This is the port outer wing of a survey drone, 250 a year. In a 3.8 g gust its lift, less its own weight, comes to 54 N, and it must be as light as you can make it.

Measure outboard from the joint, aft from the leading edge there, and up from the chord plane. The root rib is an aerofoil of 224 mm chord and 28 mm thickness, and ends 2.7 mm out. A 13.9 mm spar runs 80 mm aft, 5 mm up, and ends with its plug at 292 mm. A 7 mm spar continues from 251 mm for 400 mm, 3.5 degrees aft and 0.4 degrees down.

The aileron's taped hinge runs from (17, 177, 9.8) to (769, 181, 4.9). Its servo frame fills 102 to 129 mm out and 108 to 145 mm aft, and its top is 11 mm up. The servo's lead starts at a plug in the rib, 16 mm wide and 7 mm high, 107 mm aft and 5 mm up. A 20 mm latch button rises at (41, 46), from an arm whose frame is 19 mm wide, reaches 62 mm out and has its top 9 mm up. A separate panel closes the underside out to 549 mm, its inner face 1 mm below the chord plane. It spans 16 to 157 mm aft at the joint and 70 to 142 mm aft at its outer end, with straight edges. The wing may reach 900 mm out.

Moulded particle foam gives a finished aerofoil surface straight from the tool, with no hand-laid skin. The two spars carry the bending out to 650 mm, so up to there the foam only has to hold its shape and pass lift to them. The lightly loaded tip beyond carries itself.

The wing reaches 846 mm out and tapers from 224 mm chord to a rounded tip. The trailing edge is 3.2 mm thick, the thinnest that this foam fills.

Everything inside opens downward, so one core draws out. The spar grooves are 0.1 mm wider than their tubes, for glue. Five bays lighten the wing and leave a 3.5 mm upper skin, with 6 mm ribs between the outer four. They have 2 degrees of draft and stop 5 mm inside the panel's edge, which leaves a ledge to bond it on. Further pockets take the servo frame, its lead and the latch arm, and a 21 mm hole clears the button.

The thick spar's end sets the aerofoil's thickness there. With an even taper the spar's groove would leave only 2.6 mm of upper skin at 292 mm out, 0.6 mm less than this foam fills. So the aerofoil is 24.1 mm thick at 259 mm out, where an even taper gives 23 mm, and is faired in between 119 and 399 mm out. That makes it 1 mm thicker at the spar's end and leaves 3.3 mm. The designers of the panel and the aileron are asked to use the same aerofoil, so that the surfaces stay flush.

The foam ends 0.4 mm ahead of the hinge line. A flat land reaches 7.5 mm ahead of that line and beds the front half of the tape.

Beyond the panel, from 549 to 651 mm out, the thin spar's groove stays open in the underside, 7.1 mm wide and 11 to 12 mm deep, of which 4 to 5 mm lie below the spar. A strip of self-adhesive PET film closes it once the spar is glued in. The strip is 0.2 mm thick, 15 mm wide and 120 mm long, so it grips 4 mm on each side of the groove and about 9 mm beyond each end, and it weighs 0.5 g.

The model, in CadQuery:

```python
"""Outer wing port. x runs outboard from the aircraft's centre plane, y aft from its nose, z up; the brief's datum lies at x = 351, y = 340, z = 0."""

import math
import cadquery as cq

HALF_SPAN = 1197
PLAY = 0.2
GLUE = 0.1
DRAFT = 2
PLATE = 2.5
WING_WALL = 3.5
WING_SEAM = 351
OUTER_WING = [(WING_SEAM, 340, 564, 28), (470, 349, 561, 25.7), (610, 362, 559, 24.1), (750, 378, 556, 20.3), (876, 394, 553, 17.8), (1000, 413, 548, 15.4),  # the 24.1 leaves enough foam over the outer spar's end
              (1078, 429, 545, 13.9), (1125, 444, 542, 12.9), (1160, 461, 539, 10.5), (1182, 478, 535, 7.5), (1193, 493, 531, 5.5), (HALF_SPAN, 505, 526, 4.5)]
CAMBER = 0.21  # as a share of the thickness
TRAILING_EDGE = 3.2  # the thinnest that foam fills
COVER_TOP = -1
COVER_LEDGE = 5
OUTER_COVER = ((WING_SEAM, 356, 497), (900, 410, 482))  # x, front and rear edge
OUTER_BAYS = ((416, 446), (500, 580), (586, 668), (674, 780), (786, 895))
SPAR_Y = 420
SPAR_Z = 5
OUTER_SPAR_D = 13.9
OUTER_SPAR_X, SPAR_BUSH = (231, 641), (40, 1.5)  # the bush in the spar's end: length, flange
TIP_SPAR_D, TIP_SPAR_LENGTH, TIP_SWEEP, TIP_DROOP = 7, 400, 3.5, 0.4  # it leaves the bush so many degrees aft and down
REAR_WAY = (438, 456)
WAY_TOP = 10
WING_BUTTON = (392, 386, 20)
WING_LATCH_Z = 9
HINGE_ROOT, HINGE_TIP, HINGE_SLOPE = (368, 517, 9.8), (1120, 521, 4.9), 9  # aileron hinge line and the slope of its tape
HINGE_GAP = 0.8
TAPE = (14, 0.2)
SERVO = (23, 12, 27)
SERVO_AXIS = 6
ARM_THICK = 2
SERVO_POST = 7
AILERON_SERVO = (116, -45, -4)
LATCH_LENGTH = 58
Z = cq.Vector(0, 0, 1)


def about(middle, size):
    return middle - size / 2, middle + size / 2


def brick(plane, x, y, z):
    """A block between two values on each axis of a plane."""
    return (
        cq.Workplane(plane)
        .transformed(offset=(x[0], y[0], z[0]))
        .box(x[1] - x[0], y[1] - y[0], z[1] - z[0], centered=False)
    )


def prism(outline, span, taper=0):
    """A polygon extruded between two heights."""
    return (
        cq.Workplane("XY")
        .workplane(offset=span[0])
        .polyline(outline)
        .close()
        .extrude(span[1] - span[0], taper=taper)
    )


def corners(x, y):
    return [(x[0], y[0]), (x[1], y[0]), (x[1], y[1]), (x[0], y[1])]


def pocket(x, y, top, bottom=COVER_TOP - 1):
    """A drafted pocket that opens downward."""
    return prism(corners(x, y), (bottom, top), DRAFT)


def channel(x, y, z, d, across="YZ", bottom=-30):
    """A round-topped groove along x, or square to another plane, that opens downward."""
    return (
        cq.Workplane(across)
        .workplane(offset=x[0])
        .center(y, (z + d / 2 + bottom) / 2)
        .slot2D(z + d / 2 - bottom, d, 90)
        .extrude(x[1] - x[0])
    )


def even(rows, count):
    """Rows at even steps, on curves that pass through the given ones and never overshoot them."""
    steps = [math.hypot(b[0] - a[0], 3 * max(abs(v - u) for u, v in zip(a[1:4], b[1:4]))) ** 0.8 for a, b in zip(rows, rows[1:])]
    rates = [[(v - u) / h for u, v in zip(a, b)] for a, b, h in zip(rows, rows[1:], steps)]
    slopes = [rates[0], *([2 * p * q / (p + q) if p * q > 0 else 0 for p, q in zip(a, b)] for a, b in zip(rates, rates[1:])), rates[-1]]
    out = []
    for i in range(count):
        s, k = i * sum(steps) / (count - 1), 0
        while k < len(steps) - 1 and s > steps[k]:
            s, k = s - steps[k], k + 1
        t, h = s / steps[k], steps[k]
        out.append([(1 + 2 * t) * (1 - t) ** 2 * a + t * (1 - t) ** 2 * h * p + t * t * (3 - 2 * t) * b + t * t * (t - 1) * h * q
                    for a, b, p, q in zip(rows[k], rows[k + 1], slopes[k], slopes[k + 1])])
    return out


def foil(x, lead, trail, thickness, camber=CAMBER, edge=TRAILING_EDGE):
    """An aerofoil section across x."""
    depth, shares = thickness - edge / 3, [(k / 6) ** 2 for k in range(7)]
    upper, lower = [[cq.Vector(x, lead + (trail - lead) * s, side * (1.3 * depth * math.sqrt(s) * (1 - s) + edge / 2 * s) + 4 * camber * depth * s * (1 - s))
                     for s in shares] for side in (1, -1)]
    parameters = [float(k) for k in range(7)]
    return cq.Wire.assembleEdges([
        cq.Edge.makeSpline(upper, parameters=parameters),
        cq.Edge.makeSpline(lower, parameters=parameters),
        cq.Edge.makeLine(upper[-1], lower[-1]),
    ])


def wing_bays(wing, outlines):
    """Lightening bays that follow the upper skin."""
    bays = cq.Workplane("XY")
    for outline in outlines:
        bays = bays.add(prism(outline, (COVER_TOP - 1, 30), DRAFT).intersect(wing.translate((0, 0, -WING_WALL))))
    return bays


OUTER_RIB_X = (WING_SEAM + PLAY, WING_SEAM + PLAY + PLATE)
HINGE_WAY = (cq.Vector(HINGE_TIP) - cq.Vector(HINGE_ROOT)).normalized()
HINGE_LENGTH = math.dist(HINGE_ROOT, HINGE_TIP)
HINGE = cq.Plane(origin=HINGE_ROOT, xDir=HINGE_WAY, normal=Z - HINGE_WAY * HINGE_WAY.z)  # x along the hinge, y aft, z up
TAPE_LAND = HINGE.rotated((-HINGE_SLOPE, 0, 0))
SWEEP, DROOP = math.radians(TIP_SWEEP), math.radians(TIP_DROOP)
TIP_WAY = cq.Vector(math.cos(SWEEP) * math.cos(DROOP), math.sin(SWEEP) * math.cos(DROOP), -math.sin(DROOP))
BUSH_MIDDLE = cq.Vector(OUTER_SPAR_X[1] - SPAR_BUSH[0] / 2, SPAR_Y, SPAR_Z)
TIP_SPAR = cq.Plane(origin=BUSH_MIDDLE - TIP_WAY * (SPAR_BUSH[0] / 2 - 1), xDir=Z.cross(TIP_WAY), normal=TIP_WAY)
SPAR_END = OUTER_SPAR_X[1] + SPAR_BUSH[1] + 0.5
AILERON_SHAFT_X = AILERON_SERVO[0] - (1 + ARM_THICK / 2)
SERVO_ENDS = (SERVO_AXIS - SERVO[0], SERVO_AXIS)


def cover_outline(x0, x1, inset=0):
    """The outline of the outer cover between two stations, or of a bay that lies inset from it."""
    (root, *near), (tip, *far) = OUTER_COVER
    edge = lambda x, k: near[k] + (far[k] - near[k]) * (x - root) / (tip - root) + (inset, -inset)[k]
    return [(x0, edge(x0, 0)), (x1, edge(x1, 0)), (x1, edge(x1, 1)), (x0, edge(x0, 1))]


def outer_panel(wing):
    """The outer wing's skin, with the land for the hinge tape."""
    return (
        wing
        .intersect(brick("XY", (OUTER_RIB_X[1], 2000), (-2000, 2000), (-2000, 2000)))
        .cut(brick(TAPE_LAND, (0, HINGE_LENGTH), about(0, TAPE[0] + 1), (0, 10)))
    )


def make_outer_wing_port():
    (x, y, z), (length, thick, height) = AILERON_SERVO, SERVO
    outer_wing = cq.Workplane(obj=cq.Solid.makeLoft([foil(*row) for row in even(OUTER_WING, 24)]))

    wing = (
        outer_panel(outer_wing)
        .cut(brick(HINGE, (-1, HINGE_LENGTH + 1), (-HINGE_GAP / 2, 80), (-30, 20)))
        .cut(prism(cover_outline(WING_SEAM, OUTER_COVER[1][0] + GLUE, -GLUE), (-30, COVER_TOP)))
    )
    for bay in wing_bays(outer_wing, [cover_outline(*span, COVER_LEDGE) for span in OUTER_BAYS]).vals():
        wing = wing.cut(cq.Workplane(obj=bay))

    button = (
        cq.Workplane("XY", origin=(*WING_BUTTON[:2], -5))
        .circle((WING_BUTTON[2] + 1) / 2)
        .extrude(35)
    )
    return (
        wing
        .cut(channel((WING_SEAM, SPAR_END), SPAR_Y, SPAR_Z, OUTER_SPAR_D + GLUE))
        .cut(channel((0, TIP_SPAR_LENGTH + 1), 0, 0, TIP_SPAR_D + GLUE, TIP_SPAR))  # beyond the cover, adhesive film closes it
        .cut(pocket((WING_SEAM, WING_SEAM + LATCH_LENGTH + 10), about(WING_BUTTON[1], 23), WING_LATCH_Z + GLUE))
        .cut(button)
        .cut(pocket((WING_SEAM, HINGE_ROOT[0] + x - 20), (REAR_WAY[0] - 1, REAR_WAY[1] + 2), WAY_TOP))
        .cut(brick(HINGE, (AILERON_SHAFT_X - height - 2 - GLUE, x + 8), about(y + sum(SERVO_ENDS) / 2, length + 2 * (SERVO_POST + GLUE)), (-20, z + thick / 2)))
    )


result = make_outer_wing_port()
```
